On a heavy truck axle a bought bevel drive drops into the welded steel housing from the front, and this part is its seat. Take the axle's centre line as datum: the housing's front face lies at 100 mm and has a 290 mm round opening, and the drive's flange must sit at 124.5 mm, parallel to the axle. The flange is 340 mm across and 20 mm thick, with a spigot of 279.94 mm, 10 mm long, and ten M12 × 40 screws on a 310 mm circle. The drive tilts its seat with 7 kNm at peak, and the motor's overhang adds 0.9 kNm. Oil stands behind the joint, up to the centre line. The yearly need is 180.

Welding the housing pulls it out of true by more than a bevel drive can bear, so the seat has to be machined afterwards. The 25 mm front plate could be tapped directly, but then there would be no stock to face. I weld on a ring of S355, cut from 30 mm plate with its bore left small, and then face it to 24.5 mm, bore it to 280 and tap it in one setting. The 5.5 mm of stock takes up the housing's distortion.

The outside matches the flange at 340 mm. That leaves 9 mm of steel on either side of each M12 thread. The screws reach 20 mm into the ring. Their holes go right through it but end against the housing's plate, whose opening is only 290 mm, so they don't open straight into the oil. It can still creep between ring and plate over the 4 mm that are left there, so the screws go in with thread locker, which seals them. The tilting moment loads the worst screw with 4 × 7.9 kNm / (10 × 0.31 m) = 10 kN, which is little for M12. A 1 mm chamfer leads the spigot in.

The part in CadQuery (millimetres):

```python
"""Banjo ring. The final drive's seat; it is faced, bored and tapped on the welded housing, true to the axle's centre line.
z = 0 lies on the housing's front face, 100 mm from the axle's centre line, and z runs out toward the drive's flange."""

import cadquery as cq

LEAD_IN = 1
BANJO_D = 280
BANJO_PCD = 310
BANJO_SCREWS = 10
BANJO_FLANGE = 340
BANJO_T = 24.5

seat = (
    cq.Workplane("XY")
    .circle(BANJO_FLANGE / 2)
    .circle(BANJO_D / 2)
    .extrude(BANJO_T)
    .faces(">Z")
    .edges(cq.selectors.RadiusNthSelector(0))
    .chamfer(LEAD_IN)
    .faces(">Z")
    .workplane(origin=(0, 0, BANJO_T))
    .polarArray(BANJO_PCD / 2, 0, 360, BANJO_SCREWS)
    .hole(12)
)

result = seat
```
